At the top of a printer's mast, a toothed belt turns round an idler, and this axle carries that idler and lets the belt be tensioned. The axle lies in a 25 mm thick block, in an upright slot 10.1 mm wide that gives it 12 mm of movement. Measured outward from the block's face, the idler's two 608 bearings (bore 8 mm, 14 mm wide together) begin at 4.5 mm and the belt's centre line is at 11.5 mm. The idler's rim overhangs the bearings by 3 mm, round a recess 22 mm across. An M4 screw comes down from the top of the block, 12.5 mm behind that face, to draw the axle up. The belt pulls down with 360 N in all. Once set, the axle must stay put for years. Yearly need: 200.

Drawing up, locking and carrying the bearings all fall on one line, so one turned piece does all three. Free-cutting steel is strong enough: at the bearing shoulder the 8 mm journal sees 360 x 7 / (π x 8³ / 32) = 50 MPa.

The shank is 10 mm thick and 22 mm long, so it ends inside the 25 mm block. The M8 thread behind it can then clamp the block between a nut and the 16 mm flange. The flange is 3 mm thick and fits within the idler's recess. A smaller 11.5 mm collar meets the inner ring only.

The journal is 13.8 mm long, 0.2 mm shorter than the two bearings, so a washer under an M5 screw in its end clamps the rings and not the axle. A cross hole tapped M4, 12.5 mm behind the flange, takes the tension screw. It is tapped after turning, and zinc plating keeps off rust.

The journal is a little thinner than its bearings' bore. Turned to a full 8.00 mm, it would be 8.01 mm with 5 µm of zinc all round, while a 608's bore is 7.992 to 8.000 mm. So it is made to 8 f7, 7.972 to 7.987 mm measured over the zinc, and the idler slides on by hand. The model has it at 7.98 mm.

The model, in CadQuery:

```python
"""Idler axle, drawn standing: z = 0 is the block's face, +z points out toward the idler, and +x is up in the printer."""

from math import radians, tan
import cadquery as cq

PITCH = {3: 0.5, 4: 0.7, 5: 0.8, 6: 1, 8: 1.25}
MAST_LEFT = 228
MAST_W = 25
BELT_X = 216.5
AXLE_D = 10
AXLE_JOURNAL = 7.98  # 8 f7, measured over the zinc: the idler's bearings slide on by hand
BEARING_W = 7
AXLE_COLLAR = MAST_LEFT - BELT_X - BEARING_W
AXLE_SHANK, AXLE_THREAD, AXLE_TAP = 22, 15, 10


def blind_hole(d, depth):
    """A drilled hole that ends in the drill's point."""
    point = d / 2 / tan(radians(59))
    return turned([(0, 0), (d / 2, 0), (d / 2, -depth), (0, -depth - point)]).revolve(360, (0, 0, 0), (0, 1, 0))


def blind_thread(size, depth):
    """A tapped hole, drilled three pitches deeper."""
    thread = cq.Workplane("XY").circle(size / 2).extrude(-depth)
    return thread.union(blind_hole(size - PITCH[size], depth + 3 * PITCH[size]))


def turned(points):
    """The half section of a round piece, from (radius, z) points."""
    return cq.Workplane("XZ").polyline(points).close()


AXLE_SEAT = AXLE_COLLAR + 2 * BEARING_W - 0.2
AXLE_END = -AXLE_SHANK - AXLE_THREAD
AXLE_NOSE = [(AXLE_JOURNAL / 2 - 0.4, AXLE_SEAT), (AXLE_JOURNAL / 2, AXLE_SEAT - 0.4), (AXLE_JOURNAL / 2, AXLE_COLLAR), (5.75, AXLE_COLLAR), (5.75, 3), (8, 3), (8, 0)]
AXLE_TAIL = [(3.2, AXLE_END), (4, AXLE_END + 0.8), (4, -AXLE_SHANK), (AXLE_D / 2 - 0.4, -AXLE_SHANK), (AXLE_D / 2, 0.4 - AXLE_SHANK), (AXLE_D / 2, 0)]

axle = (
    turned([(0, AXLE_SEAT), *AXLE_NOSE, *reversed(AXLE_TAIL), (0, AXLE_END)])
    .revolve(360, (0, 0, 0), (0, 1, 0))
    .cut(blind_thread(5, AXLE_TAP).translate((0, 0, AXLE_SEAT)))
    .cut(cq.Workplane("YZ", origin=(0, 0, -MAST_W / 2)).circle(2).extrude(AXLE_D, both=True))
)

result = axle
```
